Fixed foot of a palletizing robot; it carries the waist reducer and receives the floor cables. 300 a year. Datum: centre of underside, x forward, z up.
- Stand: eight M20 at (±200, ±160), (±115, ±195); 16 mm dowels at (165, 200), (−165, −200).
- Reducer: pilot 260 × 5, face z 145; twelve M16 from below on 200 mm, in fours 20° apart about 90°, 210°, 330°. Cable sleeve's 108 mm flange in the middle. Grease drains at (0, −115).
- Turning above: reducer, 330 across down to z 160; skirt at z 195.
- Connector plate at x −390, 258 wide, z 0 to 188; M6 at (y ±121, z 19/169), (±50, 8/180).
- Upright stop pin at (−266, 0), shank 56 × 80 from z 188; hit with 73 kN at z 268.
- Under the deck, M6: clip (−150, 21), earths (−150, ±58).
- Gauge key, 8 mm, in the rim at 270°.
- Overturning 7,500 N m.

The part is a stiff drum with a cable room under it, so I cast it in grey iron in sand, round one core that forms both that room and the connector box.

A 30 mm flange takes the M20 screws. The drum is 400 mm across with a 15 mm wall, and its deck leaves 25 mm under the M16 heads. Because the core opens downward, those screws are reached from below.

The stop pin is the hardest load. Its seat sits in a block 104 mm wide, which leaves 24 mm of iron each side of the shank and runs into the drum's wall, so the blow doesn't hang on the box's roof.

One dowel enters a round hole and the other a slot that points at it. The slot sets the angle and forgives 1 mm of pitch error each way.

Grease leaves through an 8 mm hole drilled along the deck to a plug in the drum's side, clear of the cables.

The part in CadQuery (millimetres):

```python
"""Base."""

import math
import cadquery as cq

CENTRE = (0, 0)
STOCK = 3
DRAFT = math.tan(math.radians(1.5))
PRINT = 35  # how far a core stands out into the mould
DOWEL_PLAY = 0.03
LEAD_IN = 0.5
DRILL_POINT = 140
PITCH = {6: 1, 9.73: 0.907}  # ISO 261; 9.73 is R1/8
R_EIGHTH = 9.73
CLEAR = {16: 17.5, 20: 22}  # ISO 273
CAP_HEAD = {16: 24}  # ISO 4762: head
ZERO_KEY = (8, 22, 6)
GROUPED = tuple(group + step for group in (30, 150, 270) for step in (-30, -10, 10, 30))
RV_OUTPUT, RV_OUTPUT_CIRCLE, RV_OUTPUT_BOLT = 260, 200, 16
SMALL_O_RING = 2
SQUEEZED = 0.8  # what is left of an O-ring's cord or a gasket's thickness
PIN_SHANK, PIN_SEAT = 56, 80
BASE_SQUARE, BASE_CORNER, BASE_FLANGE, BASE_WAISTED = 460, 50, 30, 12
BASE_RADIUS, BASE_TOP, BASE_WALL = 200, 190, 15
BOX_BACK, BOX_HALF, BOX_TOP = -390, 128, 188
DECK_UNDER, DECK_SEAT = 120, 145
WAIST_STOP, STOP_BLOCK = (-266, 0), (104, 96)  # the block that ties the pin's seat into the drum's wall, its width and its underside
DRAIN_AT, DRAIN_BORE, DRAIN_LEVEL, DRAIN_O_RING = (0, -115), 8, 129, 12  # down through the waist's carrier, and out along the deck
PANEL_MID = 94
TRUNK = 22


def point(side, at, level):
    return {"X": (level, at[0], at[1]), "Y": (at[0], level, at[1]), "Z": (at[0], at[1], level)}[side[1]]


def spot(side, at=CENTRE, level=0):
    """A place on a face, with z pointing out of it."""
    normal = point(side, CENTRE, 1 if side[0] == "+" else -1)
    return cq.Location(cq.Plane(point(side, at, level), (0, 1, 0) if side[1] == "X" else (1, 0, 0), normal))


def polar(radius, angle, at=CENTRE):
    return at[0] + radius * math.cos(math.radians(angle)), at[1] + radius * math.sin(math.radians(angle))


def corners(length, width, at=CENTRE):
    return [(at[0] + u * length / 2, at[1] + v * width / 2) for u, v in ((1, 1), (1, -1), (-1, -1), (-1, 1))]


def spun(outline):
    """A solid of revolution from its half section: (diameter, level) or (diameter, level, corner radius)."""
    points = [(row[0] / 2, row[1]) for row in outline]
    half = cq.Sketch().polygon([*points, points[0]])
    for d, level, radius in (row for row in outline if len(row) == 3):
        half = half.reset().vertices(cq.selectors.NearestToPointSelector((d / 2, level, 0))).fillet(radius)
    return cq.Workplane("XZ").placeSketch(half.reset()).revolve(360, (0, 0, 0), (0, 1, 0))


def pad(at, size, radius, root, tip, edge, draft=DRAFT):
    """A boss of rounded rectangular plan, of that size at its tip, which widens toward its root."""
    plans = []
    for level, more in ((root, draft * abs(tip - root)), (tip, 0)):
        plan = cq.Sketch().rect(size[0] + 2 * more, size[1] + 2 * more).vertices().fillet(radius + more).reset()
        plans.append(plan.moved(cq.Location((at[0], at[1], level))))
    boss = cq.Workplane("XY").placeSketch(*plans).loft(ruled=True)
    return boss.faces(">Z" if tip > root else "<Z").edges().fillet(edge)


def holes(side, points, level, size, depth, through=False, head=None, pilot=None):
    """Like holes whose mouths lie at one level. head: a counterbore above the mouth (diameter, height). pilot: the drill that goes deeper (diameter, by how much)."""
    wide, high = head or (size, 0.5)
    outline = [(0, high), (wide, high), *([(wide, 0), (size, 0)] if head else [])]
    if through:
        outline += [(size, -depth - 1), (0, -depth - 1)]
    else:
        drill, deeper = pilot or (size, 0)
        outline.append((size, -depth))
        if pilot:
            outline += [(drill, -depth), (drill, -depth - deeper)]
        outline.append((0, -depth - deeper - drill / 2 / math.tan(math.radians(DRILL_POINT / 2))))
    tool = spun(outline).val()
    return cq.Workplane("XY").newObject([tool.moved(spot(side, at, level)) for at in points])


def tapped(side, points, level, screw, depth, head=None):
    pilot = (round(screw - PITCH[screw] + 0.01, 1), math.ceil(2 * PITCH[screw]))
    return holes(side, points, level, screw, depth, head=head, pilot=pilot)


def bore(at, diameter, top, floor):
    """A round seat from top down to floor, with a lead-in."""
    deep = top - floor
    outline = [(0, 0), (diameter + 2 * LEAD_IN, 0), (diameter, -LEAD_IN), (diameter, -deep), (0, -deep)]
    return spun(outline).translate((at[0], at[1], top))


BASE_BOLT_POINTS = corners(400, 320) + corners(230, 390)
BASE_DOWEL_POINTS = [(165, 200), (-165, -200)]
DOWEL_SIZE, DOWEL_DEPTH, DOWEL_TRAVEL = 16 + DOWEL_PLAY, 22, 1
PANEL_POINTS = corners(2 * BOX_HALF - 14, 150) + corners(100, BOX_TOP - 16)
BASE_CLIP = (-150, 0)
STOP_FLOOR = BOX_TOP - PIN_SEAT
DRAIN_PORT_LEVEL = -BASE_RADIUS - 2
DRAIN_RING_SEAT = DECK_SEAT - SQUEEZED * SMALL_O_RING


def base_skin():
    half = BASE_SQUARE / 2
    plans = []
    for level, less in ((-STOCK, 0), (BASE_FLANGE + 2, 1)):
        plan = (
            cq.Sketch()
            .rect(BASE_SQUARE - 2 * less, BASE_SQUARE - 2 * less)
            .vertices()
            .fillet(BASE_CORNER - less)
            .reset()
            .push([polar(half - BASE_WAISTED + 300, way) for way in (0, 90, 270)])
            .circle(300 + less, mode="s")
            .reset()
        )
        plans.append(plan.moved(cq.Location((0, 0, level))))
    skin = cq.Workplane("XY").placeSketch(*plans).loft(ruled=True)

    foot = 2 * (BASE_RADIUS + DRAFT * (BASE_TOP - BASE_FLANGE))
    skin = skin.union(spun([(0, BASE_FLANGE), (foot + 22, BASE_FLANGE), (foot, BASE_FLANGE + 6, 10),
                            (2 * BASE_RADIUS, BASE_TOP, 3), (0, BASE_TOP)]))
    skin = skin.union(pad((BOX_BACK / 2 - 51, 0), (-BOX_BACK - 98, 2 * BOX_HALF), 4, -STOCK, BOX_TOP, edge=3, draft=0.02))

    rim = 2 * (BASE_RADIUS - BASE_WALL)
    skin = skin.cut(spun([(0, BASE_TOP + 1), (rim, BASE_TOP + 1), (rim - 4, DECK_SEAT - 5, 8), (300, DECK_SEAT - 5, 5),
                          (294, DECK_SEAT + 5 + STOCK), (120, DECK_SEAT + 5 + STOCK), (116, DECK_UNDER - 2), (0, DECK_UNDER - 2)]))

    cored, root, tip = PIN_SHANK - 10, BOX_TOP + 1, STOP_FLOOR + STOCK
    core = spun([(0, root), (cored + 2 * DRAFT * (root - tip), root), (cored, tip), (0, tip)])
    return skin.cut(core.translate((WAIST_STOP[0], WAIST_STOP[1], 0)))


def base_room():
    """The cable room under the deck and in the connector box."""
    wide = 2 * (BASE_RADIUS - BASE_WALL) + 4
    room = (
        cq.Workplane("XZ")
        .workplane(offset=-(BOX_HALF - 15))
        .polyline([(BOX_BACK - PRINT, 16), (-100, 16), (-100, DECK_UNDER - 10), (-195, DECK_UNDER - 10),
                   (-213, BOX_TOP - 16), (BOX_BACK - PRINT, BOX_TOP - 16)])
        .close()
        .extrude(2 * (BOX_HALF - 15))
        .edges("not (|Y or |Z)")
        .fillet(6)
    )
    room = room.union(spun([(0, -PRINT), (wide + 4, -PRINT), (wide + 6, -STOCK), (wide, DECK_UNDER - 2, 8), (0, DECK_UNDER - 2)]))
    width, under = STOP_BLOCK
    back, front = WAIST_STOP[0] - width / 2 + 6, BASE_WALL - BASE_RADIUS + 10
    return room.cut(pad(((back + front) / 2, 0), (front - back, width), 30, BOX_TOP, under, edge=8))


base = base_skin().cut(base_room())

# the underside
base = base.cut(
    cq.Workplane("XY")
    .box(BASE_SQUARE / 2 - BOX_BACK + 24, BASE_SQUARE + 10, 7, centered=(True, True, False))
    .translate(((BOX_BACK + BASE_SQUARE / 2) / 2, 0, -7))
)

# the carrier's bolts, and the taps under the deck
carrier_points = [polar(RV_OUTPUT_CIRCLE / 2, angle + 180) for angle in GROUPED]
base = base.cut(holes("-Z", carrier_points, DECK_UNDER, CLEAR[RV_OUTPUT_BOLT], DECK_SEAT - DECK_UNDER + 5,
                      through=True, head=(CAP_HEAD[RV_OUTPUT_BOLT] + 2, 3)))
base = base.cut(tapped("-Z", [(BASE_CLIP[0], TRUNK / 2 + 10)], DECK_UNDER, 6, 12, head=(14, 3)))
base = base.cut(tapped("-Z", [(-150, -58), (-150, 58)], DECK_UNDER, 6, 12, head=(14, 3)))  # for the protective earth and for the screens

# the dowels: a reamed hole, and a slot that points at it
base = base.cut(holes("-Z", BASE_DOWEL_POINTS[:1], 0, DOWEL_SIZE, DOWEL_DEPTH, pilot=(round(DOWEL_SIZE - 0.5, 1), 1.5)))
(hole_x, hole_y), (slot_x, slot_y) = BASE_DOWEL_POINTS
base = base.cut(
    cq.Workplane("XY", origin=(slot_x, slot_y, -1))
    .slot2D(2 * DOWEL_TRAVEL + DOWEL_SIZE, DOWEL_SIZE, math.degrees(math.atan2(hole_y - slot_y, hole_x - slot_x)))
    .extrude(DOWEL_DEPTH + 1)
)

# the deck's seat
base = base.cut(cq.Workplane("XY", origin=(0, 0, DECK_SEAT + 5)).circle(310 / 2).extrude(STOCK + 1))
base = base.cut(bore(CENTRE, RV_OUTPUT, DECK_SEAT + 5, DECK_SEAT))

# the flange's bolts
base = base.cut(holes("+Z", BASE_BOLT_POINTS, BASE_FLANGE, CLEAR[20], BASE_FLANGE, through=True, head=(38, 12)))

# the drain's well and the stop pin's seat
base = base.cut(holes("+Z", [DRAIN_AT], DRAIN_RING_SEAT, DRAIN_BORE + 1, DRAIN_RING_SEAT - DRAIN_LEVEL + 2,
                      head=(DRAIN_O_RING + 2 * SMALL_O_RING, SMALL_O_RING)))
base = base.cut(bore(WAIST_STOP, PIN_SHANK, BOX_TOP, STOP_FLOOR))

# a key slot in the face of the round rim; it runs out of the rim
key_width, key_length, key_depth = ZERO_KEY
outer, inner = BASE_RADIUS + key_width, BASE_RADIUS - key_length + key_width / 2
base = base.cut(
    cq.Workplane("XY", origin=(0, -(outer + inner) / 2, BASE_TOP - key_depth))
    .slot2D(outer - inner + key_width, key_width, 90)
    .extrude(key_depth + 1)
)

# the connector panel's face and taps
base = base.cut(cq.Workplane("XY").box(7, 2 * BOX_HALF + 20, BOX_TOP + 10).translate((BOX_BACK - 3.5, 0, PANEL_MID)))
base = base.cut(tapped("-X", [(y, PANEL_MID + z) for y, z in PANEL_POINTS], BOX_BACK, 6, 15))

# the drain, out along the deck
base = base.cut(holes("-Y", [(0, DRAIN_LEVEL)], DRAIN_PORT_LEVEL, DRAIN_BORE, DRAIN_AT[1] - DRAIN_PORT_LEVEL + 5))
base = base.cut(tapped("-Y", [(0, DRAIN_LEVEL)], DRAIN_PORT_LEVEL, R_EIGHTH, 11))

result = base
```
